The shaft joins a servo motor's rotor to the customer's pulley. Datum: mounting face, rearward positive.
- Output end: 19 mm by 40 mm forward, square shoulder at 0, key 6 × 6 × 32 mm from the tip, M6 centre thread.
- Seal for a 20 mm shaft, its lips between 1.5 and 8.5 mm.
- Front bearing, 20 mm bore, 13 to 25 mm, pressed on from the front; 1.2 mm circlip ahead of it.
- Rotor core, 26 mm bore, 80 to 155 mm, with a 5 mm plate at each end, all fitted from the rear; central key 8 × 7 × 70 mm.
- Rear bearing, 17 mm bore, 183 to 193 mm.
- Feedback parts, 12 mm bore, 203 to 232.5 mm, key 4 × 4 × 20 mm from 207 mm, clamped by an M10×1 nut 8.4 mm high.
- All keys in line.
- Loads: 500 N radial at −20 mm, 150 N axial, 24 N m, 6,000 rpm.

C45 is strong enough here and can be induction hardened where the seal runs. The shaft is turned from bar, its keyways milled, and its fits ground between centres.

The diameters fall away both ways from a 30 mm collar at 75 mm, so everything slides on from its own end. The core and its plates stop on the collar, on a seat 0.04 mm oversize. The front bearing stops on a 25 mm body, the rear one on a 22 mm body.

The seal track is 19.9 mm, so the front bearing passes over it without scraping. Ground seats end in reliefs 0.25 mm deep. The one under the front bearing's rear edge sees the most bending: about 19 N m on 19.5 mm, or 26 MPa. The plain tail seat ends at 231 mm, 1.5 mm short of the parts on it, so the nut clamps them and not the shaft. The output keyway is open at the tip, 3.5 mm deep.

CAD program (CadQuery, mm):

```python
"""Shaft."""

from math import radians, tan
import cadquery as cq

LEAD_IN = 0.5
PITCH = {3: 0.5, 4: 0.7, 5: 0.8, 6: 1}
STACK_AT = 80
SHEET = 0.5
SHEETS = 150
STACK_L = SHEET * SHEETS
STACK_END = STACK_AT + STACK_L
CORE_BORE = 26
CORE_KEY_W = 8
CORE_KEY_H = 7
CORE_KEY_L = 70
CORE_KEYWAY_DEPTH = 4
CORE_KEY_AT = STACK_AT + (STACK_L - CORE_KEY_L) / 2
BALANCE_T, CORE_PRESS, JOURNAL_PRESS, KEY_PRESS, SLIP = 5, 0.04, 0.01, 0.03, 0.02
FRONT_BEARING, FRONT_BEARING_AT = (20, 42, 12, 27), 13
REAR_BEARING, REAR_BEARING_AT = (17, 35, 10, 22.8), 183
CAP_AT = FRONT_BEARING_AT + FRONT_BEARING[2]
CLIP_GROOVE_D = 19
CLIP_GROOVE_W = 1.3
END_D, END_L, END_THREAD, END_DRILL, END_CENTRE_D = 19, 40, 16, 21, 7
KEY_W, KEY_L, KEYWAY_DEPTH = 6, 32, 3.5
TRACK_D, TRACK_TO = 19.9, 10  # the seal's hardened track, within 20 h11; the bearing passes over it freely
FRONT_BODY_D, COLLAR_D, COLLAR_L, REAR_BODY_D = 25, 30, 5, 22
TAIL_D = 12
TAIL_AT = 203
NUT_D = 10
SHAFT_TO = 242
TAIL_KEY_W = 4
TAIL_KEY_L = 20
TAIL_KEY_AT = 207
TAIL_KEYWAY_DEPTH = 2.5
RELIEF_W, RELIEF_DEPTH, THREAD_RELIEF_D, CENTRE_D = 2, 0.25, 8.5, 4
TACHO_ROTOR_L = 14
COMM_AT = TAIL_AT + TACHO_ROTOR_L
COMM_STEP_Z = 9.5
COMM_MAGNET_T = 3
COMM_DISC_T = 3
COMM_L = COMM_STEP_Z + COMM_MAGNET_T + COMM_DISC_T
NUT_AT = COMM_AT + COMM_L
THREAD_AT = NUT_AT - 1.5


def slope(angle):
    return tan(radians(angle))


def turned(points):
    """A solid turned about z from (diameter, z) points."""
    return cq.Workplane("XZ").polyline([(d / 2, z) for d, z in points]).close().revolve(360, (0, 0, 0), (0, 1, 0))


def tapped(d, thread, drill):
    """The room of a blind tapped hole that runs along +z from its mouth."""
    core = d - PITCH[d]
    return turned([(0, 0), (d, 0), (d, thread), (core, thread), (core, drill), (0, drill + core / 2 * slope(20))])


def shaft_outline():
    """The shaft from its driving end to its tail, as (diameter, station). The end's square shoulder lies in the flange face, behind a grinding relief"""
    end, front, core, rear, tail = END_D + JOURNAL_PRESS, FRONT_BEARING[0] + JOURNAL_PRESS, CORE_BORE + CORE_PRESS, REAR_BEARING[0] + JOURNAL_PRESS, TAIL_D - SLIP
    collar, core_end, groove = STACK_AT - BALANCE_T, STACK_END + BALANCE_T + 2, FRONT_BEARING_AT - CLIP_GROOVE_W
    c, w, under = LEAD_IN, RELIEF_W, 2 * RELIEF_DEPTH
    return [(END_D - 4 * c, -END_L), (end, 2 * c - END_L), (end, -w), (end - under, -w), (end - under, 0), (TRACK_D, 0), (TRACK_D, TRACK_TO), (front, TRACK_TO),
            (front, groove), (CLIP_GROOVE_D, groove), (CLIP_GROOVE_D, FRONT_BEARING_AT), (front, FRONT_BEARING_AT),
            (front, CAP_AT - w), (front - under, CAP_AT - w), (front - under, CAP_AT), (FRONT_BODY_D, CAP_AT),
            (FRONT_BODY_D, collar - COLLAR_L - 2.5), (COLLAR_D, collar - COLLAR_L), (COLLAR_D, collar),
            (core - under, collar), (core - under, collar + w), (core, collar + w), (core, core_end - 1), (REAR_BODY_D, core_end + 3), (REAR_BODY_D, REAR_BEARING_AT),
            (rear - under, REAR_BEARING_AT), (rear - under, REAR_BEARING_AT + w), (rear, REAR_BEARING_AT + w), (rear, TAIL_AT - c), (rear - 2 * c, TAIL_AT),
            (tail - under, TAIL_AT), (tail - under, TAIL_AT + w), (tail, TAIL_AT + w), (tail, THREAD_AT - c), (tail - 2 * c, THREAD_AT),
            (THREAD_RELIEF_D, THREAD_AT), (THREAD_RELIEF_D, THREAD_AT + w), (NUT_D, THREAD_AT + w), (NUT_D, SHAFT_TO - 0.8), (NUT_D - 1.6, SHAFT_TO)]


def keyway(length, width, height, floor, middle):
    """The room of a round-ended keyway, from its floor at x outwards, centred on a station."""
    return cq.Workplane("YZ", origin=(floor, 0, middle)).slot2D(length, width, 90).extrude(height)


shaft = turned([(0, -END_L), *shaft_outline(), (CENTRE_D, SHAFT_TO), (0, SHAFT_TO - CENTRE_D / 2 / slope(30))])
end_centre = turned([(0, 0), (END_CENTRE_D, 0), (0, END_CENTRE_D / 2 / slope(30))])

result = (
    shaft
    .cut(tapped(6, END_THREAD, END_DRILL).translate((0, 0, -END_L)))
    .cut(end_centre.translate((0, 0, -END_L)))
    .cut(keyway(2 * KEY_L, KEY_W - KEY_PRESS, KEY_W, END_D / 2 - KEYWAY_DEPTH, -END_L))
    .cut(keyway(CORE_KEY_L, CORE_KEY_W - KEY_PRESS, CORE_KEY_H, CORE_BORE / 2 - CORE_KEYWAY_DEPTH, CORE_KEY_AT + CORE_KEY_L / 2))
    .cut(keyway(TAIL_KEY_L, TAIL_KEY_W, TAIL_KEY_W, TAIL_D / 2 - TAIL_KEYWAY_DEPTH, TAIL_KEY_AT + TAIL_KEY_L / 2))
)
```
